Rotating frame of a small robot arm. Datum: shoulder axis and middle plane.

- Below: a 57 mm pulley, top face 64 mm down, with four M3 screws on a 28 mm square round a vertical 6 mm bolt.
- Two NEMA 17 motors (31 mm screw square, 22 mm pilot), axes 38.3 mm down. They stand outside, faces 27 mm from the middle, shafts inward, and need 0.8 mm of downward adjustment.
- Between them turns a stack 41 mm wide, with belts out to 29 mm radius.
- The M6 shoulder bolt carries 8 mm steel sleeves, from 20.5 to 27 mm on each side.
- Levelling rods pivot on M4 screws 32 mm from the shoulder, 23° above rearward, against faces 27 mm from the middle.
- A cross bar meets the rear 21.5 mm behind the axis: M3 screws 29.3 and 39.3 mm down, 24 mm either side.
- Belt pull 36 N; motors near 45 °C.
- 200 yearly.

Motors at 45 °C would make PLA creep, so this is PETG. It is printed standing on its floor.

Two 6 mm cheeks stand 42 mm apart, 0.5 mm clear of the turning stack on each side. A small wedge inside braces the foot of each to the 5.6 mm floor.

The motor holes are slots that run 0.8 mm downward only, and their upper ends stop a motor 0.2 mm above its nominal place. Screw heads are sunk 2 mm on the inside, away from the stack, with 4 mm of print left under them.

The sleeves' seats are reamed in line to 7.95 mm. The sleeves are pressed in, so the shoulder bolt clamps steel and not the cheeks.

At the rod ears a nut on the inner face would foul the belt. It is sunk 4 mm, which leaves 2 mm to clamp. The cheeks' front edges repeat the rear screw holes, for switches.

The model, in build123d:

```python
"""Turret, from the shoulder axis and the middle plane: x to the rear, y up, z to the left.

SHOULDER_Z and BASE_PULLEY_Z are heights above the table.
"""

from math import cos, pi, radians, sin
from build123d import *

REAR_EAR, REAR_EAR_ANGLE = 32, 23  # first levelling parallelogram
SHOULDER_Z = 132
LEAD_IN = 0.4
EDGE = 0.6
M3_CLEAR, M4_CLEAR, M6_CLEAR = 3.4, 4.3, 6.6
M3_PILOT = 2.5  # for thread-forming screws DIN 7500
M3_HEAD_BORE, M3_HEAD_DEPTH = 6, 2.6
M4_NUT_POCKET = 7.3  # across flats, for ISO 4032 M4
PRESS = SLIP = 0.05  # a reamed hole is so much under or over its steel part
SPACER_D = 8
SPACER_SEAT_D = SPACER_D - PRESS
MOTOR_SCREWS = 31
MOTOR_PILOT_D = 22
MOTOR_GRIP = 4
MOTOR_SCREW_RECESS = 7.4
MOTOR_SLIDE = 0.8  # outward only: the slots' inner ends stop the motor 0.2 inside CENTRES, where the shortest belt is taut
CENTRES = 38.3
BASE_PULLEY_Z = 55
BASE_PULLEY_H = 13
CHEEK_IN, CHEEK_T, CHEEK_HALF = 21, 6, 21.5
CHEEK_OUT = CHEEK_IN + CHEEK_T
CHEEK_TOP, CHEEK_SHOULDER, CHEEK_CROWN, CHEEK_THROAT = 9, -3.5, (-8.5, 1), -5
FLOOR_Y, FLOOR_T = BASE_PULLEY_Z + BASE_PULLEY_H - SHOULDER_Z, 5.6
FLOOR_TOP = FLOOR_Y + FLOOR_T
GUSSET, LIP, LIP_H, TOE, TRIP_TOE = 3, 32, 1.2, 33.5, 35.5
WEDGE_H, WEDGE_L = 2, 7  # at the foot of each cheek, between the motor's screws
FLOOR_SCREWS = 28  # square
EDGE_HOLES, EDGE_HOLE_DEPTH = (-29.3, -39.3), 8.5
EAR_FLATS, EAR_NUT_DEPTH = 13, 4
DOWN = (Align.CENTER, Align.CENTER, Align.MAX)
FLIP = Rot(180, 0, 0)


def polar(radius, angle, about=(0, 0)):
    return about[0] + radius * cos(radians(angle)), about[1] + radius * sin(radians(angle))


def square(side):
    return [(x * side / 2, y * side / 2) for x in (-1, 1) for y in (-1, 1)]


def corners(flats, about=(0, 0)):
    """An octagon's corners, anticlockwise from the top of its right side."""
    return [polar(flats / 2 / cos(pi / 8), 22.5 + 45 * k, about) for k in range(8)]


def level(z):
    return Plane.XY.offset(z)


def at_side(z):
    """Both faces at z from the middle plane, each looking outward."""
    return [Pos(0, 0, z), Pos(0, 0, -z) * FLIP]


REAR_PIN = polar(REAR_EAR, REAR_EAR_ANGLE)


def through_bore(diameter, depth):
    """The tool for a bolt's or a bearing's bore: down from z = 0, with a lead-in at each mouth."""
    r = diameter / 2
    with BuildPart(mode=Mode.PRIVATE) as hole:
        with BuildSketch(Plane.XZ):
            Polygon((0, 0), (r + LEAD_IN, 0), (r, -LEAD_IN), (r, LEAD_IN - depth), (r + LEAD_IN, -depth), (0, -depth), align=None)
        revolve(axis=Axis.Z)
    return hole.part


def motor_seat(wall):
    """The tool for a NEMA 17 face at z = 0, in the middle of its travel along y: pilot slot, screw slots and sunk heads."""
    with BuildPart(mode=Mode.PRIVATE) as seat:
        with BuildSketch():
            SlotCenterToCenter(MOTOR_SLIDE, MOTOR_PILOT_D + 0.4, rotation=90)
            with Locations(*square(MOTOR_SCREWS)):
                SlotCenterToCenter(MOTOR_SLIDE, M3_CLEAR, rotation=90)
        extrude(amount=wall)
        with BuildSketch(level(MOTOR_GRIP)):
            with Locations(*square(MOTOR_SCREWS)):
                SlotCenterToCenter(MOTOR_SLIDE, MOTOR_SCREW_RECESS, rotation=90)
        extrude(amount=wall - MOTOR_GRIP)
    return seat.part


ear, heel = corners(EAR_FLATS, REAR_PIN), CHEEK_HALF + GUSSET
with BuildPart() as turret:
    with BuildSketch():
        Polygon((-LIP, FLOOR_Y), (heel, FLOOR_Y), (heel, FLOOR_TOP), (-heel, FLOOR_TOP), (-LIP, FLOOR_Y + LIP_H), align=None)
    extrude(amount=CHEEK_IN, both=True)
    toes = {1: [(1.5 * GUSSET - TOE, FLOOR_TOP), (-TOE, FLOOR_Y + LIP_H), (-TOE, FLOOR_Y)],
            -1: [(GUSSET - TRIP_TOE, FLOOR_TOP), (-TRIP_TOE, FLOOR_TOP - GUSSET), (LIP_H - TRIP_TOE, FLOOR_Y)]}
    for side, toe in toes.items():
        with BuildSketch(level(side * CHEEK_IN)):
            Polygon(*toe, (heel, FLOOR_Y), (heel, FLOOR_TOP), (CHEEK_HALF, FLOOR_TOP + GUSSET), (CHEEK_HALF, CHEEK_THROAT),
                    ear[7], *ear[:3], (CHEEK_CROWN[1], CHEEK_TOP), (CHEEK_CROWN[0], CHEEK_TOP), (-CHEEK_HALF, CHEEK_SHOULDER),
                    (-CHEEK_HALF, FLOOR_TOP + GUSSET), (-heel, FLOOR_TOP), align=None)
        extrude(amount=side * CHEEK_T)
    outer = turret.faces().sort_by(Axis.Z)
    chamfer([*outer[0].edges(), *outer[-1].edges()], EDGE)
    chamfer([e for e in turret.edges() if abs(abs(e.center().Z) - CHEEK_IN) < 0.01 and e.center().Y > FLOOR_TOP + GUSSET], LEAD_IN)
    for side, face in zip((1, -1), at_side(CHEEK_OUT)):
        with BuildSketch(Plane.YZ):
            wedge = [(FLOOR_TOP, side * (CHEEK_IN - WEDGE_H)), (FLOOR_TOP + WEDGE_H, side * CHEEK_IN), (FLOOR_TOP, side * CHEEK_IN)]
            Polygon(*wedge[::side], align=None)
        extrude(amount=WEDGE_L / 2, both=True)
        with Locations(face):
            add(through_bore(SPACER_SEAT_D, CHEEK_T), mode=Mode.SUBTRACT)
        with Locations(Pos(0, -CENTRES - MOTOR_SLIDE / 2) * face * FLIP):
            add(motor_seat(CHEEK_T), mode=Mode.SUBTRACT)
        with Locations(Pos(*REAR_PIN) * face):
            Cylinder(M4_CLEAR / 2, CHEEK_T, align=DOWN, mode=Mode.SUBTRACT)
        with BuildSketch(level(side * CHEEK_IN)):  # the ear's nut is sunk to clear the belt
            with Locations(REAR_PIN):
                RegularPolygon(M4_NUT_POCKET / 2, 6, major_radius=False, rotation=30)
        extrude(amount=side * EAR_NUT_DEPTH, mode=Mode.SUBTRACT)
        for way in (1, -1):  # for the stabiliser behind, for switches in front
            with Locations(*(Pos(way * CHEEK_HALF, y, side * (CHEEK_IN + CHEEK_T / 2)) * Rot(0, way * 90, 0) for y in EDGE_HOLES)):
                Hole(M3_PILOT / 2, EDGE_HOLE_DEPTH)
    with Locations(Pos(0, FLOOR_TOP) * Rot(-90, 0, 0)):
        add(through_bore(M6_CLEAR, FLOOR_T), mode=Mode.SUBTRACT)
        with Locations(*square(FLOOR_SCREWS)):
            CounterBoreHole(M3_CLEAR / 2, M3_HEAD_BORE / 2, M3_HEAD_DEPTH, FLOOR_T)

result = turret.part
```
